- End contact for one AAA cell in a toy's hand controller; passes its current to a wire.
- Datum: the cell's axis, at the bay's end wall.
- Bay: roof 5.5 mm above the axis, cover 5.7 mm below. Ribs about 1 mm thick leave a groove of about 0.6 mm along the wall; they overlap the cell's rim, so its shoulder can come no nearer than their faces.
- The roof is 1.2 mm thick and has a slot 3.6 mm wide above the axis. The wire, soldered, is on its far side.
- The neighbouring cell's contact is 10.8 mm away, centre to centre, and must not touch.
- One plate meets a cell's plus pip, as short as IEC LR03 allows. The other carries a soldered spring, 5 mm inside.
- Current: 120 mA at most.
- It must stay in when the shell is turned over, and not corrode.
- 200,000 a year.

A flat plate in a groove needs no bends, so I stamp it from 0.4 mm DC01 steel and nickel-plate it against corrosion and for soldering.

The plate is 9.4 mm wide, which leaves 1.4 mm to its neighbour, and ends 0.1 mm short of the cover. A raised dimple, 0.6 mm high and 2.4 mm across its top, reaches a short plus pip. With a base of 3.6 mm it also fits inside the spring, so one shape serves both cells.

A tab 3.2 mm wide passes through the roof's slot. Two barbs widen it to 3.9 mm and bite into the 3.6 mm slot, so the plate stays when the shell is turned. Near the tab's end a 1 mm eye takes the wire's strands for soldering.

The model, in FreeCAD:

```python
"""Contact plate."""

import FreeCAD as App
import Part
from FreeCAD import Vector

CELL_Z = 7
CELL_ROOF = 12.5
CONTACT_T = 0.4
CONTACT_W = 9.4
CONTACT_TAB = (3.2, 4.8)
DIMPLE_D, DIMPLE_H, BARB = 2.4, 0.6, 0.35  # a dimple reaches the shortest pip that IEC LR03 allows
CELL_DOOR_T = 1.3


def profile(corners):
    """A closed face through corners (x, y); a third number rounds that right-angled corner."""
    points = [Vector(c[0], c[1], 0) for c in corners]
    ends, arcs = [], []
    for i, corner in enumerate(corners):
        p = points[i]
        if len(corner) == 2:
            ends.append((p, p))
            arcs.append(None)
            continue
        radius = corner[2]
        back = (points[i - 1] - p).normalize() * radius
        ahead = (points[(i + 1) % len(points)] - p).normalize() * radius
        centre = p + back + ahead
        middle = centre + (p - centre).normalize() * radius
        ends.append((p + back, p + ahead))
        arcs.append(Part.Arc(p + back, middle, p + ahead).toShape())

    edges = []
    for i, arc in enumerate(arcs):
        edges.append(Part.LineSegment(ends[i - 1][1], ends[i][0]).toShape())
        if arc:
            edges.append(arc)
    return Part.Face(Part.Wire(edges))


def mirrored(half):
    """A whole outline from its right half."""
    return [*half, *[(-c[0], *c[1:]) for c in reversed(half) if c[0]]]


def contact_outline():
    """One cell's plate with its solder tab, whose two barbs bite the slot in the bay's roof; the origin is the cell's axis."""
    top, low, (tab, long) = CELL_ROOF - CELL_Z, CELL_DOOR_T + 0.1 - CELL_Z, CONTACT_TAB
    return mirrored([
        (CONTACT_W / 2, low, 0.5),
        (CONTACT_W / 2, top, 0.8),
        (tab / 2, top),
        (tab / 2, top + 0.5),
        (tab / 2 + BARB, top + 0.5),
        (tab / 2, top + 2),
        (tab / 2, top + long, 0.8),
    ])


CONTACT_HOLE = (1, CELL_ROOF - CELL_Z + CONTACT_TAB[1] - 1.7)  # diameter and height of the wire's eye


def dimple(base):
    """An embossed cone with 45 degree walls, standing on z = base."""
    return Part.makeCone(DIMPLE_D / 2 + DIMPLE_H, DIMPLE_D / 2, DIMPLE_H, Vector(0, 0, base))


def make_contact_plate():
    plate = profile(contact_outline()).extrude(Vector(0, 0, CONTACT_T))
    hole = Part.makeCylinder(CONTACT_HOLE[0] / 2, CONTACT_T + 2, Vector(0, CONTACT_HOLE[1], -1))
    plate = plate.cut(hole)
    plate = plate.fuse(dimple(CONTACT_T)).removeSplitter()
    return plate.cut(dimple(0)).removeSplitter()


result = make_contact_plate()
Part.show(result)
```
